We need the bulkhead that carries the engine at the stern of an unmanned aircraft; 60 a year. Datum: the engine's axis, x across, z up, in mm.

- Hull inside at this station: about 195 wide at z +54, from z −73 to +97; the surface file gives the curve.
- Engine: 4.3 kg, centred 91 behind the wall, on four M6 rubber mounts at x ±40, z ±40. Their captive nuts have barrels of 7.5 diameter and 5.5 length, and 19 flanges. Its generator, 70 across, reaches through.
- Two side plates: tenons 4 wide and 24 high at x ±52, z −38 and +10.
- Landing-leg block in front: M5 threads at x 0 and ±20, z −63. Touchdown pushes it up with 0.8 kN.
- Two 14 square deck blocks just inside the hull; their screws enter its outside at about x ±100, z +71.
- Two grommets for 14 holes at x ±22, z +66.

Flight loads reach 3.8 g. A steel shield, 124 wide and 112 high about the engine's axis, covers the middle of the hot side; the wall round it stays bare.

The wall is a flat plate with many openings, so I laser-cut it from birch plywood and seal it. One cut gives the hull's outline, mortises and holes in true relation, without a tool.

It is 6 mm thick, which holds the nuts' 5.5 mm barrels. At 3.8 g the engine weighs 160 N. Acting 91 mm behind the wall, that pulls about 91 N on each upper mount. The nut's 19 mm flange bears on the front face and spreads this to 0.4 MPa.

The generator gets an 80 mm hole, 5 mm clear all round for movement on the rubber. Nearly 13 mm of wood remain between it and each mount hole.

The landing load of 0.8 kN on three M5 screws makes 800 / (3 × 5 × 6) = 9 MPa in the wood, before the glue helps. The mortises are 0.25 mm larger than their tenons. Two notches in the edge take the deck blocks, but hold them poorly as drawn. The blocks' screws lie 3 mm in front of the plate, and the blocks lean with the tapering hull, so only the outer rear corner of each enters its notch, by 3.7 of the 6 mm. The rest of each notch must be filled with thickened epoxy, to tie the block to the full thickness of the plate.

CAD program (CadQuery, mm):

```python
"""Firewall. On the finished plate x runs across and y up from the ground under the aircraft, with the engine's axis at y = 302; z runs forward from the middle of the plate. In the hull's sizes and places, y runs aft and z up."""

import math
import cadquery as cq

GLUE = 0.1  # bond line
CLEAR = {2.2: 2.5, 2.9: 3.2, 3: 3.4, 4: 4.5, 5: 5.5, 6: 6.6, 8: 9}  # ISO 273 clearance holes
POD = [(-980, 6, 236, 242, 248, 2, 2), (-975, 12, 230, 243, 256, 2, 2), (-964, 22, 221, 246, 269, 2.1, 2), (-935, 43, 209, 257, 291, 2.2, 2),
       (-880, 74, 195, 276, 329, 2.4, 2), (-780, 115, 182, 311, 395, 2.9, 2.1), (-670, 143, 177, 343, 456, 3.8, 2.2), (-560, 156, 175, 365, 488, 5.2, 2.2),
       (-440, 156, 177, 377, 492, 6, 2.3), (-280, 150, 183, 383, 472, 6, 2.5), (-100, 144, 190, 384, 452, 6, 3), (60, 141, 197, 376, 446, 6, 3),
       (230, 133, 208, 367, 432, 5.5, 3), (330, 117, 219, 361, 414, 4.5, 2.9), (400, 88, 231, 352, 394, 3.6, 2.6)]
LEAN = 0.12  # the sides lean in from the widest line, which makes a crease along it
SHELL = 2.1
FIREWALL = (371, 6)
FLOOR_T, TENON, TENON_PLAY = 4, 24, 0.25
CHEEK_X = 52
CHEEK_Z = 288
CHEEK_TENON_Z = 24
HARDPOINT_W = 14
HATCH_SCREW = (FIREWALL[0] - 6, 16)  # y, height over the widest line
FIREWALL_BOLTS = [(x, 239) for x in (-20, 0, 20)]
ENGINE_Z = 302
MOUNT_PITCH = 80
T_NUT = (19, 1.5, 7.5, 5.5)  # flange and barrel: diameter and length of each
GENERATOR_HOLE = 80
LOOM_X = 22
LOOM_Z = 368
GROMMETS = {"Small grommet": (14, 11)}  # hole, bore


def grid(length, width):
    return [(i * length / 2, j * width / 2) for i in (1, -1) for j in (1, -1)]


def face_of(frame, side):
    """The y of a frame's front (-1) or rear (1) face."""
    return frame[0] + side * frame[1] / 2


def last_up_to(values, limit):
    """The index of the last of some rising values that is not over the limit."""
    return sum(value <= limit for value in values) - 1


def through(rows, at):
    """The row at any station, on curves that pass through the given rows and never overshoot them."""
    rates = [[(v - u) / (b[0] - a[0]) for u, v in zip(a, b)] for a, b in zip(rows, rows[1:])]
    slopes = [rates[0], *([2 * p * q / (p + q) if p * q > 0 else 0 for p, q in zip(a, b)] for a, b in zip(rates, rates[1:])), rates[-1]]
    k = min(max(last_up_to([r[0] for r in rows], at), 0), len(rows) - 2)
    h = rows[k + 1][0] - rows[k][0]
    t = (at - rows[k][0]) / h
    return [(1 + 2 * t) * (1 - t) ** 2 * a + t * (1 - t) ** 2 * h * p + t * t * (3 - 2 * t) * b + t * t * (t - 1) * h * q for a, b, p, q in zip(rows[k], rows[k + 1], slopes[k], slopes[k + 1])]


def inside(rows, y, wall):
    """The row at y, drawn in by a wall that is measured square to the surface."""
    row, before, after = through(rows, y), through(rows, y - 0.5), through(rows, y + 0.5)
    for k, sign in ((1, -1), (2, 1), (4, -1)):
        row[k] += sign * wall * math.hypot(1, after[k] - before[k])
    return row


def arch_points(row, side, count):
    """Half of a section, above (1) or below (-1): evenly spaced points from one end of the widest line to the other, anticlockwise."""
    half, low, mid, top, below, above = row
    high, fullness = (top - mid, above) if side > 0 else (low - mid, below)
    turns = [k * math.pi / 200 for k in range(201)]
    rise = [math.sin(t) ** (2 / fullness) if 0 < k < 200 else 0 for k, t in enumerate(turns)]
    fine = [((half - LEAN * abs(high) * r) * math.copysign(abs(math.cos(t)) ** (2 / fullness), math.cos(t)), mid + high * r) for t, r in zip(turns, rise)]
    run = [0]
    for a, b in zip(fine, fine[1:]):
        run.append(run[-1] + math.dist(a, b))
    points = [fine[0]]
    for k in range(1, count):
        s = run[-1] * k / count
        i = last_up_to(run, s)
        points.append(tuple(a + (b - a) * (s - run[i]) / (run[i + 1] - run[i]) for a, b in zip(fine[i], fine[i + 1])))
    points.append(fine[-1])
    return points[::side]


def arch(sketch, row, side, count=20):
    """Adds half of a section to the sketch as a spline."""
    points = arch_points(row, side, count)
    reach = side * math.dist(points[0], points[1]) / math.hypot(1, LEAN)
    ways = [(-LEAN * reach, way * reach) for way in (1, -1)]
    return sketch.spline(points, tangents=ways, parameters=list(range(len(points))), scale=False)


def pod_width(y, z):
    _, half, low, mid, top, below, above = through(POD, y)
    crown, fullness = (top, above) if z > mid else (low, below)
    return (half - LEAN * abs(z - mid)) * (1 - ((z - mid) / (crown - mid)) ** fullness) ** (1 / fullness)


def frame_outline(frame):
    """The fuselage's inside, where it is narrowest over the frame's thickness; x across and y up."""
    rows = [inside(POD, face_of(frame, side), SHELL + GLUE) for side in (-1, 1)]
    row = [*(pick(a[k] for a in rows) for k, pick in ((1, min), (2, max))), through(POD, frame[0])[3], min(a[4] for a in rows) - 0.5, min(a[5] for a in rows), min(a[6] for a in rows) - 0.03]
    return arch(arch(cq.Workplane("XY"), row, 1), row, -1).wire()


def hardpoint_notch(y, rise):
    """The notch on the port side, square to the pod's surface."""
    z = through(POD, y)[3] + rise
    angle = math.degrees(math.atan2(-1, pod_width(y, z - 0.5) - pod_width(y, z + 0.5)))
    return (
        cq.Workplane("XY")
        .box(HARDPOINT_W + 2 * GLUE, 2 * (HARDPOINT_W + 8), 2 * FIREWALL[1])
        .rotate((0, 0, 0), (0, 0, 1), angle)
        .translate((pod_width(y, z), z, 0))
    )


MOUNTS = [(x, ENGINE_Z + z) for x, z in grid(MOUNT_PITCH, MOUNT_PITCH)]
CHEEK_MORTISES = [(x, CHEEK_Z + z) for x, z in grid(2 * CHEEK_X, 2 * CHEEK_TENON_Z)]


def make_firewall():
    notch = hardpoint_notch(*HATCH_SCREW)
    return (
        frame_outline(FIREWALL)
        .pushPoints([(0, ENGINE_Z)]).circle(GENERATOR_HOLE / 2)
        .pushPoints(MOUNTS).circle((T_NUT[2] + GLUE) / 2)
        .pushPoints(FIREWALL_BOLTS).circle(CLEAR[5] / 2)
        .pushPoints([(LOOM_X, LOOM_Z), (-LOOM_X, LOOM_Z)]).circle(GROMMETS["Small grommet"][0] / 2)
        .pushPoints(CHEEK_MORTISES).rect(FLOOR_T + TENON_PLAY, TENON + TENON_PLAY)
        .extrude(FIREWALL[1] / 2, both=True)
        .cut(notch)
        .cut(notch.mirror("YZ"))
    )


result = make_firewall()
```
